The front lid of a field robot, 700 mm wide, stays on for the machine's life and must keep rain out between itself and the frame 3 mm below. Measured forward from the body's middle, the lid reaches from 404.5 to 700 mm over frame bars 40 mm wide with 4 mm rounded edges and an 8.2 mm slot along the middle of the top: two lengthwise, centred 327 mm either side, and three across at 397, 597 and 675; a solid block, 190 mm wide from 417 to 577, touches the lid directly. Sealant fills the bars' butt joints and the ends of their slots. Four 14 mm round spacers stand in the gap at ±327/640 and ±290/675, the lid may bear 1,000 N, and ten robots are built a year.

A lid that never comes off can be bonded, and a bond seals without being squeezed. So I use closed-cell foam tape, 3 mm thick like the gap, with adhesive on both faces.

It is cut in one piece from sheet. Strips laid end to end would leave a joint at every corner for water to find. A laser follows the outline from a file, so ten a year need no cutting die.

The lengthwise strips are 32 mm wide, which is exactly the flat of a 40 mm bar with 4 mm edges; more would hang over the rounding and not stick. The bars at 597 and 675 get the same. The rear strip is only 8.5 mm, because the lid ends partway over that bar. The larger window clears the block by 4 mm front and rear.

Holes of 13.5 mm grip the 14 mm spacers while the lid is handled. Of about 63,000 mm² of tape, 14,000 bridge the bars' slots; the other 49,000 carry 1,000 N at 0.02 MPa.

The part in OpenSCAD (millimetres):

```openscad
// Lid tape. The origin lies in the middle of the body, level with the frame's top; forward is -y.

$fn = 96;

BODY_W = 700;
BODY_L = 1400;
SKIN = 2;  // panel thickness
PROFILE = 40;
SEAL_GAP = 3;
TAPE_W = 32;
SIDE_GAP = 1;  // the gap between the body's side panels and the frame
SPACER_ROOM = 13.5;
CLAD = SKIN + SEAL_GAP;
// centre lines of the frame
RAIL_X = (BODY_W - PROFILE) / 2 - SKIN - SIDE_GAP;
END_Y = (BODY_L - PROFILE) / 2 - CLAD;
SCREW_INSET = 60;
SEAM = 1;
FRONT_SEAM = -404;  // between the deck's hatches and the lid under the arm
ARM_Y = -497;
ARM_PLATE_L = 160;
BEAM_Y = [for (way = [-1, 1]) ARM_Y + way * (ARM_PLATE_L + PROFILE) / 2];

EDGE_X = BODY_W / 2 - SCREW_INSET;
EDGE_Y = BODY_L / 2 - SCREW_INSET;
LID_SCREWS = [for (side = [-1, 1]) each [[side * RAIL_X, -EDGE_Y], [side * EDGE_X, -END_Y]]];
LID_END = FRONT_SEAM - SEAM / 2;

eps = 0.01;

// A plate so far to both sides of the middle; span: from and to along y.
module plate(half_width, span, thick) {
    translate([-half_width, span[0], 0])
        cube([2 * half_width, span[1] - span[0], thick]);
}

// On two profiles so far from the middle, and on those between them. outside, openings: from and to along y.
module tape(across, outside, openings, screws, thick) {
    difference() {
        plate(across + TAPE_W / 2, outside, thick);
        translate([0, 0, -eps]) {
            for (opening = openings)
                plate(across - TAPE_W / 2, opening, thick + 2 * eps);
            for (screw = screws)
                translate(screw)
                    cylinder(h = thick + 2 * eps, d = SPACER_ROOM);
        }
    }
}

bays = [
    [-END_Y + TAPE_W / 2, BEAM_Y[0] - TAPE_W / 2],
    [BEAM_Y[0] + TAPE_W / 2, BEAM_Y[1] - TAPE_W / 2]
];

tape(RAIL_X, [-END_Y - TAPE_W / 2, LID_END], bays, LID_SCREWS, SEAL_GAP);
```
